In a digital plunger gauge this piece ties a flat measuring scale to the sliding spindle and keeps both from turning. Datums are the spindle's axis and the piece's lower stop, a rubber washer.

The spindle is 3.99 mm across, with a flat 0.2 mm deep on its rear. The scale, 9 x 18 x 0.8 mm, must end with its face 4.8 mm in front of the axis and parallel to it; a fixed board lies at 5.0 mm. A 2 x 8 mm pin, 9 mm above the stop, must reach left through a guide slot that lies 10.0 to 10.5 mm from the axis. A second 2 mm pin, 7 mm left and 14.5 mm up, holds a spring's hook 3.4 mm behind the axis.

Travel is 7 mm, with 25.5 mm of height free in all and a cover 6 mm behind the axis. The spring pulls with up to 1.3 N, and changing the gauge's tip loads the guide pin with 5 N. 20,000 a year, dry and enclosed.

The loads are small; what counts is a scale face parallel to the bore. I die cast the piece in zinc, then drill, ream and tap it.

A 1.2 mm plate, 9 x 18 mm, backs the scale. Its length and the 7 mm of travel leave 0.5 mm of the free height. Short blocks at both ends and in the middle hold the bore, which keeps the casting thin. The bore is 4.02 mm, 0.03 mm over the spindle, for retaining compound. An M2 set screw in the deeper middle block bears on the spindle's flat and holds the setting while the compound cures.

The plate's face stops 3.8 mm from the axis. That leaves 0.2 mm of epoxy under the scale, in which its gap to the board is set. A fence 0.6 mm high squares the scale's edge and stays 0.6 mm clear of the board.

One arm takes the guide pin in a blind hole 4.1 mm deep. An ear takes the spring's pin.

The part in FreeCAD (millimetres):

```python
"""Carrier.

The origin is on the spindle's axis, 9 mm above the lower stop: x right, y up, z to the front.
"""

import math

import FreeCAD as App
import Part
from FreeCAD import Vector

CORE_DRAFT = 2
DRILL_CONE = 0.3  # height of a 118 degree point, in diameters
BORE = 4
CARRIER_Z = 3.8
SCALE_T = 0.8
SENSOR_GAP = 0.2
SCALE_BED = 0.2  # epoxy in which the scale is set to its gap
BOARD_BACK = CARRIER_Z + SCALE_BED + SCALE_T + SENSOR_GAP
BOSS_D = 4
CARRIER_W, CARRIER_L, CARRIER_T, HUB_W, HUB_L = 9, 18, 1.2, 7, 5
CARRIER_BORE = 4.02  # leaves room for the retaining compound
SET_THREAD = 2
SET_SCREW_L = 3
FENCE_T, FENCE_H, FENCE_L, FENCE_Y = 0.8, 0.6, 12, 1.5  # the scale's edge lies against it
PIN_D, PIN_L, PIN_ARM_X, CROSS_PIN_X = 2, 8, -7.4, -3.3  # grooved pins in drilled holes of their own size
SPRING_X = -7
EAR_Y = 5.5
EAR_Z = 0

X, Y, Z = Vector(1, 0, 0), Vector(0, 1, 0), Vector(0, 0, 1)


def drilled(d, depth):
    """A drill's hole from z = 0 downward, with its point."""
    shank = Part.makeCylinder(d / 2, depth, Vector(0, 0, 0), -Z)
    point = Part.makeCone(d / 2, 0, DRILL_CONE * d, Vector(0, 0, -depth), -Z)
    return shank.fuse(point)


def carrier_casting():
    plate_z = CARRIER_Z - CARRIER_T

    def rounded(at, w, l, z=plate_z, inset=0):
        radius = 0.5
        dx, dy = w / 2 - radius, l / 2 - radius
        corners = [(dx, dy, 0), (-dx, dy, 90), (-dx, -dy, 180), (dx, -dy, 270)]
        arcs = [
            Part.makeCircle(radius - inset, Vector(at[0] + x, at[1] + y, z), Z, angle, angle + 90)
            for x, y, angle in corners
        ]
        edges = []
        for arc, following in zip(arcs, arcs[1:] + arcs[:1]):
            edges += [arc, Part.makeLine(arc.Vertexes[-1].Point, following.Vertexes[0].Point)]
        return Part.Wire(edges)

    arm = ((PIN_ARM_X / 2, 0), -PIN_ARM_X, BOSS_D)
    casting = Part.Face(rounded((0, 0), CARRIER_W, CARRIER_L)).extrude(Z * CARRIER_T)
    casting = casting.fuse(Part.Face(rounded(*arm)).extrude(Z * CARRIER_T))
    fence = Part.makeBox(
        FENCE_T,
        FENCE_L,
        CARRIER_T + FENCE_H,
        Vector(-CARRIER_W / 2 - FENCE_T, FENCE_Y - FENCE_L / 2, plate_z),
    )
    casting = casting.fuse(fence)
    hubs = [((0, sy * (CARRIER_L - HUB_L) / 2), HUB_W, HUB_L, -HUB_W / 2) for sy in (1, -1)]
    for at, w, l, z in (*hubs, ((0, 0), HUB_W, BOSS_D, -BORE / 2 - SET_SCREW_L), (*arm, -BOSS_D / 2)):
        inset = (plate_z - z) * math.tan(math.radians(CORE_DRAFT))
        core = Part.makeLoft([rounded(at, w, l), rounded(at, w, l, z, inset)], True, True)
        casting = casting.fuse(core).removeSplitter()

    r = BOSS_D / 2
    ear = Part.Wire([
        Part.makeCircle(r, Vector(SPRING_X, EAR_Y, EAR_Z), Z, 90, 270),
        Part.makeLine(Vector(SPRING_X, EAR_Y - r, EAR_Z), Vector(0, EAR_Y - r, EAR_Z)),
        Part.makeCircle(r, Vector(0, EAR_Y, EAR_Z), Z, -90, 90),
        Part.makeLine(Vector(0, EAR_Y + r, EAR_Z), Vector(SPRING_X, EAR_Y + r, EAR_Z)),
    ])
    return casting.fuse(Part.Face(ear).extrude(Z * (CARRIER_Z - EAR_Z))).removeSplitter()


bore = Part.makeCylinder(CARRIER_BORE / 2, CARRIER_L + 1, Vector(0, -(CARRIER_L + 1) / 2, 0), Y)
# the cross pin is driven to the bottom of its hole
cross_pin_hole = (
    drilled(PIN_D, CROSS_PIN_X - PIN_ARM_X)
    .rotated(Vector(0, 0, 0), Y, -90)
    .translated(X * PIN_ARM_X)
)
set_screw_hole = Part.makeCylinder(SET_THREAD / 2, PIN_L, Vector(0, 0, 0), -Z)
spring_pin_hole = Part.makeCylinder(PIN_D / 2, BOARD_BACK, Vector(SPRING_X, EAR_Y, EAR_Z))

result = (
    carrier_casting()
    .cut(bore)
    .cut(cross_pin_hole)
    .cut(set_screw_hole)
    .cut(spring_pin_hole)
    .removeSplitter()
)
Part.show(result)
```
